- Yearly need: 8,000.
- Carries one ground wheel of a small indoor tracked robot and lets it rise against a coil spring.
- Datum: the pivot axis, with the wheel axle 30 mm away along +x.
- Pivot: a plain liner of 8 mm outside diameter is pressed in. Its 12 mm flange lies on the inner face. The barrel reaches 3 mm beyond the flange, and its last 1 mm carries a loose thrust washer.
- Wheel axle: a 9 mm foot seats on the outer face, held by an M3 screw from behind.
- Spring: an M3 screw 13.5 mm from the pivot, at 197° from the axle's direction. A 5 mm threaded sleeve tightens on it against the inner face.
- The arm swings up to 30°. The spring pulls up to 24 N.
- Worst wheel load: 24 N, acting 22 mm outboard of the arm's mid-plane.

The liner leaves 2 mm for the arm once the thrust washer has its place, so a flat 2 mm blank fits. At 8,000 a year I stamp it from 6061-T6. The pivot is then reamed to 8 mm for the press fit and the spring hole tapped M3, both in a jig.

The offset wheel load bends the blank across its thin direction: 24 × 22 = 528 N·mm. A 7 mm boss radius surrounds the liner. Just beyond it the long leg is narrowest, at 9.4 mm, which gives 528 / (9.4 × 2² / 6) = 84 MPa against a yield of about 240. A 2 mm fillet eases that corner.

The leg widens towards the axle and ends in a 6 mm radius, which backs the whole 9 mm foot. The short leg tapers to a 4 mm radius, leaving 2.5 mm of metal around the M3 thread. The sleeve jams the screw, so the four turns of thread needn't hold it alone.

CAD program (FreeCAD, mm):

```python
"""Swing arm. The pivot is the origin, and the axle lies along +x."""

from math import acos, asin, atan, atan2, cos, degrees, hypot, radians, sin
import FreeCAD as App
import Part
from FreeCAD import Vector

T = 2  # thickness of the blank
M3 = 3
M3_CLOSE = 3.2
ARM_L, ARM_LEAN, ARM_SHORT = 30, 17, 13.5
ARM_BOSS_R, ARM_TIP_R, ARM_END_R = 7, 4, 6
ARM_WAIST, ARM_BELLY = (5, 7.5), (8.5, 23)  # half width, distance from the pivot
FLANGED_BUSH_OD = 8
ARM_BORE = FLANGED_BUSH_OD  # reamed H7

PIVOT = Vector(0, 0, 0)
ARM_END_AT = Vector(ARM_L, 0, 0)


def polar(r, angle, about=PIVOT):
    return about + Vector(r * cos(radians(angle)), r * sin(radians(angle)), 0)


def arc(r, start, end, about=PIVOT):
    middle = (start + end) / 2
    return Part.Arc(polar(r, start, about), polar(r, middle, about), polar(r, end, about)).toShape()


ARM_SCREW_AT = polar(ARM_SHORT, 180 + ARM_LEAN)

# Short leg: tangents from the boss to the tip
spread = degrees(acos((ARM_BOSS_R - ARM_TIP_R) / ARM_SHORT))
left, right = 180 + ARM_LEAN + spread, 180 + ARM_LEAN - spread

# Long leg: from the waist out to the belly, then tangents to its round end
reach = (ARM_BELLY[1] - ARM_L, ARM_BELLY[0])
touch = degrees(atan2(reach[1], reach[0]) - acos(ARM_END_R / hypot(*reach)))
flare = (ARM_BELLY[0] - ARM_WAIST[0]) / (ARM_BELLY[1] - ARM_WAIST[1])
# Angle at which the flared edge leaves the boss
offset = (ARM_WAIST[0] - flare * ARM_WAIST[1]) * cos(atan(flare))
leave = degrees(atan(flare) + asin(offset / ARM_BOSS_R))

outline = Part.Wire([
    arc(ARM_BOSS_R, leave, right),
    Part.makeLine(polar(ARM_BOSS_R, right), polar(ARM_TIP_R, right, ARM_SCREW_AT)),
    arc(ARM_TIP_R, right, left, ARM_SCREW_AT),
    Part.makeLine(polar(ARM_TIP_R, left, ARM_SCREW_AT), polar(ARM_BOSS_R, left)),
    arc(ARM_BOSS_R, left, 360 - leave),
    Part.makeLine(polar(ARM_BOSS_R, -leave), Vector(ARM_BELLY[1], -ARM_BELLY[0], 0)),
    Part.makeLine(Vector(ARM_BELLY[1], -ARM_BELLY[0], 0), polar(ARM_END_R, -touch, ARM_END_AT)),
    arc(ARM_END_R, -touch, touch, ARM_END_AT),
    Part.makeLine(polar(ARM_END_R, touch, ARM_END_AT), Vector(ARM_BELLY[1], ARM_BELLY[0], 0)),
    Part.makeLine(Vector(ARM_BELLY[1], ARM_BELLY[0], 0), polar(ARM_BOSS_R, leave)),
])
arm = Part.Face(outline).extrude(Vector(0, 0, T))

upright = [e for e in arm.Edges if e.BoundBox.ZLength > T / 2]
arm = arm.makeFillet(8, [e for e in upright if abs(e.CenterOfMass.x - ARM_BELLY[1]) < 1])
upright = [e for e in arm.Edges if e.BoundBox.ZLength > T / 2]
arm = arm.makeFillet(2, [e for e in upright if ARM_BOSS_R / 2 < e.CenterOfMass.x < ARM_BOSS_R])

for diameter, at in ((ARM_BORE, PIVOT), (M3_CLOSE, ARM_END_AT), (M3, ARM_SCREW_AT)):
    arm = arm.cut(Part.makeCylinder(diameter / 2, T + 2, at - Vector(0, 0, 1)))

result = arm
Part.show(result)
```
